- Lower half of a quadcopter's folding arm: carries the motor, turns on a post, and lands on its own foot.
- Datum: pivot axis at ground level; x toward the motor, z up, mm.
- Post: 3.8 thick from z 18 to 19.4, then 3.0.
- Shoulder round the post: its lower part, the cheek, carries the arm on a floor at z 18, inside a wall 3.6 from the pivot at its foot; its cap starts at z 22.6.
- Motor: 6 × 15, axis at x 16.8, standing from z 10. Two 0.5 leads leave its bottom and pass the post on the −y side.
- Upper half: meets at z 20.5, 5.1 wide, 7.8 round the motor. Its loop, 2.8 wide inside, hangs 4.05 from the motor's axis, its crosspiece's top at z 18.15.
- Spring leaf with a groove, 2.8 from the pivot: at 167.5° when open, 87.5° when folded. It hangs from the cap down to z 18.4.
- Stops: open, a radial face at −32°, 3.7 to 4.6 from the pivot, up to z 20.3; folded, a wall on the +y flank, x 3 to 4.
- 10 N at the motor, upward or sideways.
- 400,000 yearly.

Landings and finger pushes both give 10 × 16.8 = 168 N·mm at the pivot, so I want a tough plastic: PA6, injection moulded, with walls of about 0.8 mm.

The motor stands on a ledge. A seat of 5.91 mm grips its lowest 3 mm, and the slot for the leads slits that seat so that it can spring. Below it a hollow, stepped foot reaches the ground.

The leads lie in an open way along the beam, then in a 0.6 mm channel behind a guard round the eye. Three pairs of keys, 1.1 mm high, lock into the upper half, so both bend as one beam. A barb reaches 0.3 mm over the loop.

A notch under the beam meets the open stop squarely, about 4.1 mm from the axis: 168 / 4.1 = 41 N. Two beads on the eye, 84° apart, each stop 2° short of the groove's centre, so the leaf keeps pressing the arm on its stop.

The part in CadQuery (millimetres):

```python
"""Arm cup A."""

from math import cos, radians, sin, tan
import cadquery as cq

ARM_LENGTH, ARM_SWEEP = 16.8, 23.5
SHOULDER_SWEEP = 36
FOLD = 80  # toward the middle of the body
RIB_ROOT = 0.3
DRAFT = 1
RIB_DRAFT = 0.6
SHUT_OFF = 3.5  # the lean of an opening's edge where the mould's halves shut on each other
SHOULDER_R = 4.6
CHEEK_WALL = 0.9
SLOT_Z = 18.4
SLOT_LENGTH = 7.3
PIN_D, PIN_Z, PIN_FOOT_D, PIN_STEP_Z, ROOT_ROUND = 3, 23.6, 3.8, 19.4, 0.2  # the screw reaches down into the pin's thick foot
PIN_PLAY, THRUST_Z = 0.1, 18  # the arm rests on the cheek's floor, with as much play under the cap as on the pin
OPEN_STOP = 32
BEAD_SHORT = 2
CLICK_LEAD = 0.4
BEAM_HALF, BEAM_Z0, BEAM_Z1, JOINT_Z, ARM_WALL, EDGE_ROUND = 2.55, 18.5, 22.5, 20.5, 0.8, 0.2
EYE_R, EYE_Z0, ROOF_Z = 2.6, THRUST_Z, BEAM_Z1 - ARM_WALL
GUARD_Z0 = EYE_Z0 + 0.3  # guard and beads pass over the rounds at the foot of the cheek's walls
SLEEVE_R, CHANNEL, GUARD_R, GUARD_END, GUARD_PLAY = 2.2, 0.6, 3.4, -125, 0.1  # the leads' covered way round the pin
BEAD_R, BEAD_REACH, BEAD_Z = 0.7, 3.5, 19.1
POD_R, POD_Z0, POD_Z1, POD_ROUND = 3.92, 7.2, 26, 0.95
RIB_HALF, RIB_REACH, RIB_ROUND = 1.7, 5.4, 0.8
ANKLE_R, ANKLE_Z, ANKLE_ROUND, TOE_R, TOE_ROUND = 2.82, 3.5, 0.5, 2.15, 1.9
BARB_R, BARB_HALF, BARB_Z, BARB_LAND = 4.38, 1.2, 18.35, 0.4
WAY_END, WAY_HALF = 12.6, 1.1  # of the hollow in the beam
KEY_XS = (5.2, 8, 10.8)
KEY_LENGTH = 1.6
KEY_THICK = 0.7
KEY_HEIGHT = 1.1
KEY_LEAD = 0.2
LEAD_IN = 0.3
MOTOR_D = 6
MOTOR_Z = 10
MOTOR_GRIP = 0.09
SEAT_LENGTH = 3
LEDGE_R = 2.4


def slope(angle):
    return tan(radians(angle))


def level(z):
    return cq.Workplane("XY", origin=(0, 0, z))


def rounded(points, *rounds):
    """A sketch: a polygon, rounded at the corners nearest to each (x, y, radius)."""
    sketch = cq.Sketch().face(cq.Wire.makePolygon([cq.Vector(x, y, 0) for x, y in points], close=True))
    for x, y, radius in rounds:
        sketch = sketch.vertices(cq.selectors.NearestToPointSelector((x, y, 0))).fillet(radius).reset()
    return sketch


def turned(sketch):
    """The sketch revolved about the pod's axis."""
    return cq.Workplane("XZ", origin=(ARM_LENGTH, 0, 0)).placeSketch(sketch).revolve(360, (0, 0, 0), (0, 1, 0))


ARM_SET = SHOULDER_SWEEP - ARM_SWEEP  # the open arm against its shoulder
BEADS = [180 - ARM_SET - turn for turn in (-BEAD_SHORT, FOLD + BEAD_SHORT)]


def open_stop(top, root):
    """What lies behind the open stop's face, in the arm's coordinates. The face is radial, so the arm pushes along the shoulder's wall."""
    lean = (top - SLOT_Z) * slope(SHUT_OFF)
    section = rounded(
        [(-SHOULDER_R, THRUST_Z), (CHEEK_WALL, THRUST_Z), (CHEEK_WALL, SLOT_Z), (0, SLOT_Z), (-lean, top), (-SHOULDER_R, top)],
        (0, SLOT_Z, root),
    )
    return cq.Workplane("YZ").placeSketch(section).extrude(SLOT_LENGTH).rotate((0, 0, 0), (0, 0, 1), -OPEN_STOP)


def pin_outline(play=0):
    """From the cheek's floor up: the pin's foot, a cone, and the stem, with their draft."""
    step = (PIN_FOOT_D - PIN_D) / 2
    rows = [(PIN_FOOT_D, THRUST_Z), (PIN_FOOT_D, PIN_STEP_Z + play), (PIN_D, PIN_STEP_Z + play + step), (PIN_D, PIN_Z)]
    return [((d + play) / 2 - (z - PIN_STEP_Z) * slope(RIB_DRAFT), z) for d, z in rows]


def pod_r(z, at_joint=POD_R):
    return at_joint - abs(z - JOINT_Z) * slope(RIB_DRAFT)


def sector(radius, start, end, z0, z1):
    """A slice of a disc about the pivot, between two heights."""
    first, middle, last = [
        (radius * cos(radians(angle)), radius * sin(radians(angle))) for angle in (start, (start + end) / 2, end)
    ]
    return level(z0).moveTo(0, 0).lineTo(*first).threePointArc(middle, last).close().extrude(z1 - z0)


def beam_and_rib(beam_z, rib_z, inset=0):
    """Half of the beam and of the rib on the pod's inner side, from the joint to these heights; inset: the way for the leads in them."""
    length = WAY_END + 2 * (ARM_WALL - inset)
    beam = (
        level(JOINT_Z)
        .moveTo(length / 2, 0)
        .rect(length, 2 * (WAY_HALF if inset else BEAM_HALF))
        .extrude(beam_z - JOINT_Z, taper=DRAFT)
        .faces("<Z")
        .edges("|X")
        .fillet(EDGE_ROUND)
    )
    if inset:
        beam = beam.cut(level(0).circle(SLEEVE_R + CHANNEL).extrude(POD_Z1))
    rib_length = RIB_REACH - 1
    outline = cq.Sketch().rect(rib_length, 2 * (RIB_HALF - inset)).vertices().fillet(RIB_ROUND - inset / 2).reset()
    rib = (
        cq.Workplane("XY", origin=(ARM_LENGTH - RIB_REACH + inset + rib_length / 2, 0, JOINT_Z))
        .placeSketch(outline)
        .extrude(rib_z - JOINT_Z, taper=RIB_DRAFT)
        .faces("<Z")
        .edges()
        .fillet(EDGE_ROUND if inset else RIB_ROUND / 2)
    )
    return beam.union(rib)


def eye_bore():
    (foot, _), *outline = pin_outline(PIN_PLAY)
    return (
        cq.Workplane("XZ")
        .polyline([(0, EYE_Z0), (foot + ROOT_ROUND, EYE_Z0), (foot, EYE_Z0 + ROOT_ROUND), *outline, (0, PIN_Z)])
        .close()
        .revolve(360, (0, 0, 0), (0, 1, 0))
    )


def bead():
    """A round-nosed rib on the eye, bevelled on top to lead the leaf on."""
    return (
        level(GUARD_Z0)
        .moveTo(-BEAD_R, -BEAD_R)
        .lineTo(0, -BEAD_R)
        .threePointArc((BEAD_R, 0), (0, BEAD_R))
        .lineTo(-BEAD_R, BEAD_R)
        .close()
        .extrude(BEAD_Z + CLICK_LEAD - GUARD_Z0)
        .faces(">Z")
        .edges("not <X")
        .chamfer(CLICK_LEAD)
    )


def keys():
    """Three pairs of keys beside the leads' way. They keep the beam's halves from sliding, so that these bend as one box."""
    y = WAY_HALF + KEY_THICK / 2
    return (
        level(JOINT_Z)
        .pushPoints([(x, side * y) for x in KEY_XS for side in (-1, 1)])
        .rect(KEY_LENGTH, KEY_THICK)
        .extrude(KEY_HEIGHT)
        .faces(">Z")
        .edges()
        .chamfer(KEY_LEAD)
    )


def barb():
    ring = turned(rounded([(POD_R - 0.4, BARB_Z), (BARB_R, BARB_Z), (BARB_R, BARB_Z + BARB_LAND), (POD_R - 0.1, JOINT_Z),
                           (POD_R - 0.4, JOINT_Z)]))
    return ring.intersect(cq.Workplane("XY", origin=(ARM_LENGTH + POD_R, 0, JOINT_Z)).box(3, 2 * BARB_HALF, 6))


def cup_room():
    """The motor's seat and ledge, and the hollow of the foot. The leads' way slits the seat, so it springs like a collet."""
    seat, seat_z = (MOTOR_D - MOTOR_GRIP) / 2, MOTOR_Z + SEAT_LENGTH
    mouth, floor = MOTOR_D / 2 + 0.08, POD_Z0 + ARM_WALL
    ankle, toe = ANKLE_R - ARM_WALL, TOE_R - ARM_WALL
    return turned(rounded(
        [(0, ARM_WALL), (toe - 0.05, ARM_WALL), (toe, ANKLE_Z + ARM_WALL), (ankle - 0.05, ANKLE_Z + ARM_WALL), (ankle, floor),
         (LEDGE_R, floor), (LEDGE_R, MOTOR_Z), (seat, MOTOR_Z), (seat, seat_z), (mouth, JOINT_Z - LEAD_IN),
         (mouth + LEAD_IN / 2, JOINT_Z), (0, JOINT_Z)],
        (toe, ARM_WALL, TOE_ROUND - ARM_WALL),
    ))


def arm_cup():
    ankle, toe = ANKLE_R - 0.05, TOE_R - 0.03
    cup = turned(rounded(
        [(0, 0), (toe, 0), (TOE_R, ANKLE_Z), (ankle, ANKLE_Z), (ANKLE_R, POD_Z0), (pod_r(POD_Z0), POD_Z0),
         (POD_R, JOINT_Z), (0, JOINT_Z)],
        (toe, 0, TOE_ROUND),
        (ankle, ANKLE_Z, ANKLE_ROUND),
        (POD_R, POD_Z0, POD_ROUND - 0.1),
    ))
    cup = cup.union(beam_and_rib(BEAM_Z0, POD_Z0))
    cup = cup.cut(open_stop(JOINT_Z, RIB_ROOT))  # the notch that meets the open stop
    cup = cup.union(barb())

    # The eye, with a bead for each end of the travel
    eye_top = ROOF_Z - GUARD_PLAY / 2
    cup = cup.union(level(EYE_Z0).circle(EYE_R).extrude(eye_top - EYE_Z0))
    cup = cup.union(sector(GUARD_R, GUARD_END, 0, GUARD_Z0, eye_top))
    cup = cup.union(
        level(JOINT_Z)
        .circle(GUARD_R)
        .extrude(eye_top - JOINT_Z)
        .intersect(level(JOINT_Z).box(GUARD_R, BEAM_HALF, eye_top - JOINT_Z, centered=False))
    )
    for angle in BEADS:
        cup = cup.union(bead().translate((BEAD_REACH - BEAD_R, 0, 0)).rotate((0, 0, 0), (0, 0, 1), angle))
    cup = cup.cut(eye_bore())

    # The leads are laid in the beam's way and pressed into the channel behind the guard before the top goes on
    cup = cup.cut(beam_and_rib(BEAM_Z0 + ARM_WALL, POD_Z0 + ARM_WALL, ARM_WALL))
    channel = (
        sector(SLEEVE_R + CHANNEL, -180, 0, JOINT_Z, ROOF_Z)
        .union(level(JOINT_Z).box(2 * GUARD_R, 2 * WAY_HALF, ROOF_Z - JOINT_Z, centered=(False, True, False)))
        .cut(level(JOINT_Z).circle(SLEEVE_R).extrude(ROOF_Z - JOINT_Z))
    )
    return cup.cut(channel).union(keys()).cut(cup_room())


result = arm_cup()
```
